This latch props a breaker's main shaft closed until a half shaft lets it go. Places are (forward, up) in mm from its own 16 mm shaft, with which it turns.

- Main shaft at (-42, -60). Its 18 mm roller runs on a 45 mm radius, stands at (1.6, -49) when closed, and presses upward with about 2,100 N.
- The load itself must throw the latch out once it is released.
- Half shaft: 12 across, at (41, 20), notched over a width of 10. It should bear under 300 N.
- A sprung click, 4.5 thick, catches under it. When latched, its pivot is at (33, 3). Its 6 mm stud, its stop and its spring, 2.8 across, sit in the latch.
- The latch falls 14.5°, onto a 14 mm buffer at (25.7, 29.5) with 540 N, then settles at 12°.
- A 2.5 mm spring leg drives it from behind, 15 up.
- 1,000 a year

The sole is an arc about a point 5.5 mm in front of the shaft, so the roller's push always tries to turn the latch out. The moment is 2,100 N × 5.5 mm = 11.6 N m. The half shaft holds the click's tip at a lever of 41 mm, with about 280 N.

On the 8 mm wide sole the roller presses with some 1,100 MPa. That calls for a hard surface, so I mill the latch from 16MnCr5, case-harden it and grind both bores. Inside corners get a 1.6 mm radius.

The flank is hollowed to 54.02 mm about the main shaft, just outside the roller's sweep, so the roller passes while the latch is up.

A step 4.5 mm deep takes the click, with a ledge that stops its heel and a 3 mm pocket for its spring. The ear is 6.5 mm thick. Its back takes the drive spring and its front meets the buffer, at about 240 MPa. A 3 mm cross hole pins the latch to its shaft.

CAD program (OpenSCAD, mm):

```openscad
// Trip latch. A prop whose sole is an arc beside its shaft, a tail that carries the click, and an ear for its spring and its stop. It is drawn up, as it stands while the breaker is open: 12 degrees back from where it latches.

$fn = 96;
eps = 0.01;

function polar(r, angle, centre = [0, 0]) = [centre.x + r * cos(angle), centre.y + r * sin(angle)];

function heading(p, q) = atan2(q.y - p.y, q.x - p.x);

function swung(p, angle) = [p.x * cos(angle) - p.y * sin(angle), p.x * sin(angle) + p.y * cos(angle)];

// The joint that lies r from p and s from q, left (1) or right (-1) of the way from p to q.
function meet(p, r, q, s, side) =
    let (d = norm(q - p))
    polar(r, heading(p, q) + side * acos((r * r + d * d - s * s) / (2 * r * d)), p);

GAP = 11;     // contact gap
WIPE = 3.5;   // overtravel
STROKE = GAP + WIPE;
MAIN = [172, 127];
ROCKER = [80, 38];
ROCKER_ARM = 80;
ROCKER_TAIL = 102;
TAIL_RISE = 10;
ROCKER_SWING = 2 * asin(STROKE / 2 / ROCKER_ARM);
TAIL_PIN = polar(ROCKER_TAIL, TAIL_RISE, ROCKER);
LEVER = 40;
LINK = 52;
KNEE_PIN = meet(MAIN, LEVER, TAIL_PIN, LINK, 1);
OPEN = heading(MAIN, KNEE_PIN);
CLOSED = heading(MAIN, meet(MAIN, LEVER, polar(ROCKER_TAIL, TAIL_RISE - ROCKER_SWING, ROCKER), LINK, 1));
LATCH_ARM = 45;
LATCH_LEAD = 85;
ROLLER_D = 18;
MILLED_R = 1.6;
TRIP = [255, 207];
LATCH = [214, 187];
SMALL_D = 12;
LATCH_SHAFT_D = 16;   // between its journals the latch shaft bears 49 N m while the breaker is closed
LATCH_HUB_R = 12.5;
LATCH_DROP = 12;
SOLE_OFFSET = 5.5;    // the roller's push passes this far from the latch's shaft
EAR = [10.5, 40];     // the front and top of its ear
CLICK = [247, 190];
CLICK_T = 4.5;
CLICK_SEAT = 6;
CLICK_HEEL = [-14, 4];
CLICK_POCKET = [-6, 8];
CLICK_POCKET_L = 7;
SHAFT_FLAT = 4;
TAIL_REACH = 43.4;

// The arc of radius r that rounds the corner q between p and s.
function rounded(p, q, s, r, steps = 24) =
    let (
        a = heading(q, p),
        turn = (heading(q, s) - a + 540) % 360 - 180,
        half = abs(turn) / 2,
        mid = a + turn / 2,
        centre = polar(r / sin(half), mid, q)
    )
    [for (i = [0 : steps]) polar(r, mid + 180 + sign(turn) * (90 - half) * (1 - 2 * i / steps), centre)];

// A closed outline through corners [x, y] or [x, y, radius].
module shape(corners) {
    n = len(corners);
    polygon([
        for (i = [0 : n - 1])
            let (c = corners[i])
            each (len(c) == 3
                ? rounded(corners[(i + n - 1) % n], c, corners[(i + 1) % n], c[2])
                : [c])
    ]);
}

LATCH_T = 8;
CLICK_SPRING_AT = 5.3;
LATCH_PIN_ANGLE = -25;
CLICK_TIP = meet(LATCH, TAIL_REACH, TRIP, SMALL_D / 2, -1) - CLICK;

// The point of the trip latch that comes to this place when the breaker is closed.
function on_latch(point) = swung(point - LATCH, LATCH_DROP);

module click_place() {
    at = on_latch(CLICK);
    translate([at.x, at.y, 0]) rotate(LATCH_DROP) children();
}

roller = polar(LATCH_ARM, CLOSED + LATCH_LEAD, MAIN);
centre = LATCH + [SOLE_OFFSET, 0];
sole = polar(ROLLER_D / 2, heading(roller, centre), roller);
path = LATCH_ARM + ROLLER_D / 2 + 0.02;   // the roller sweeps this far from the main shaft
hub = LATCH - CLICK;
wall = CLICK_HEEL.x - 2;
ledge = CLICK_HEEL.y;
top = CLICK_TIP.y;

module prop() {
    intersection() {
        shape([
            [-9, -4],
            polar(path - 1, OPEN + LATCH_LEAD + 5, MAIN) - LATCH,
            on_latch(sole + [-2, -0.2]),
            on_latch(sole + [6, -1]),
            [10, -3]
        ]);
        translate(on_latch(centre)) circle(norm(sole - centre), $fn = 360);
    }
}

module tail() {
    click_place()
        shape([
            hub - [0, 8],
            [6, -6, 5.9],
            [6, 6, 5.9],
            [CLICK_POCKET.x, 6],
            [CLICK_POCKET.x, top],
            [wall, top],
            hub + [0, 5]
        ]);
}

module ear() {
    shape([[SHAFT_FLAT, 0], [EAR.x, 0], [EAR.x, EAR.y, 1], [SHAFT_FLAT, EAR.y]]);
}

module outline() {
    difference() {
        // inside corners rounded to the mill's radius
        offset(r = -MILLED_R) offset(delta = MILLED_R) {
            prop();
            circle(LATCH_HUB_R);
            tail();
            ear();
        }
        translate(MAIN - LATCH) circle(path, $fn = 360);
        circle(d = LATCH_SHAFT_D);
        translate(on_latch(CLICK)) circle(d = CLICK_SEAT);
    }
}

difference() {
    linear_extrude(LATCH_T) outline();

    click_place() {
        // the click lies in this step, with its heel under the ledge
        translate([0, 0, LATCH_T - CLICK_T])
            linear_extrude(CLICK_T + eps)
                shape([
                    [wall, -12],
                    [12, -12],
                    [12, 12],
                    [CLICK_POCKET.x - eps, 12],
                    [CLICK_POCKET.x - eps, ledge],
                    [wall, ledge, MILLED_R]
                ]);

        // pocket for the click's spring
        translate([CLICK_POCKET.x + eps, CLICK_POCKET.y, CLICK_SPRING_AT])
            rotate([0, -90, 0])
                cylinder(d = 3, h = CLICK_POCKET_L + eps);
    }

    // pin hole across the hub
    translate([0, 0, LATCH_T / 2])
        rotate([0, 90, LATCH_PIN_ANGLE])
            cylinder(d = 3, h = 2 * LATCH_HUB_R + 6, center = true);
}
```
